The drag rotor and bladed discs of a turbo pump are clamped on their shaft from below. The clamping part also serves as the lower of two planes in which the finished rotor is balanced. Depths run down from the underside of the drag rotor.
- Shaft: M12 x 1 thread, available from 0 to 9 mm.
- The underside of the drag rotor is flat and square to the axis.
- Fixed motor: its top is at 6 mm. From 3 mm down the part is surrounded by a fixed bore of 31.9 mm.
- A magnet sleeve, 15 mm across, sits on the shaft from 9 mm down. It is already fitted when the rotor is balanced.
- Balancing adds small M2 set screws, 2 mm long, at any of eight angles, reached from below.
- 90,000 rpm, in vacuum, up to 100 °C.
- 300 a year.

At 90,000 rpm a nut must above all be round and true. I turn it from 7075-T6 and cut the thread in the same chucking as the clamping face, so that the face pulls square and does not bend the shaft.

It is 24 mm across and 4.5 mm thick. That gives four and a half turns of thread, 1.5 mm to the motor and 4 mm to the bore around it.

Eight M2 holes for balance screws lie on an 18 mm circle. Their inner edges are at radius 8 mm, so a key passes the magnet sleeve with its radius of 7.5 mm. Two more holes of 2 mm, opposite each other on the same circle, take a pin spanner.

The rim moves at 9425 × 0.012 = 113 m/s, which makes 2810 × 113² = 36 MPa. Even three times that at the edge of a hole is 108 MPa, well within what this alloy bears.

CAD program (build123d, mm):

```python
"""Rotor nut; the underside of the drag rotor is at z = HUB_Z, and the brief's depths run down from there."""

from build123d import *

C = 0.3  # edge break: a third number in a profile chamfers that corner, a negative one rounds it
HUB_Z = 42
ROTOR_THREAD, ROTOR_NUT_R, ROTOR_NUT_T, ROTOR_NUT_PINS = 12, 12, 4.5, 18  # M12 x 1
BALANCE_HOLES = 8


def circle(r, count, z=0, start=0):
    return [Rot(Z=start + 360 * k / count) * Pos(r, 0, z) for k in range(count)]


def holes(places, d, depth=None):
    with Locations(*places):
        Hole(d / 2, depth)


def half_section(points):
    with BuildSketch() as sketch:
        Polygon(*[p[:2] for p in points], align=None)
        for r, z, size in (p for p in points if len(p) == 3):
            (chamfer if size > 0 else fillet)(sketch.vertices().sort_by_distance((r, z))[0], abs(size))
    return Plane.XZ * sketch.face()


LOWER_BALANCE, ROTOR_NUT_HOLES = (circle(ROTOR_NUT_PINS / 2, count, HUB_Z, start) for count, start in ((BALANCE_HOLES, 0), (2, 180 / BALANCE_HOLES)))
ROTOR_NUT = [(ROTOR_THREAD / 2, HUB_Z - ROTOR_NUT_T), (ROTOR_NUT_R, HUB_Z - ROTOR_NUT_T), (ROTOR_NUT_R, HUB_Z, C), (ROTOR_THREAD / 2, HUB_Z)]

with BuildPart() as part:
    revolve(half_section(ROTOR_NUT), Axis.Z)
    holes(LOWER_BALANCE + ROTOR_NUT_HOLES, 2)

result = part.part
```
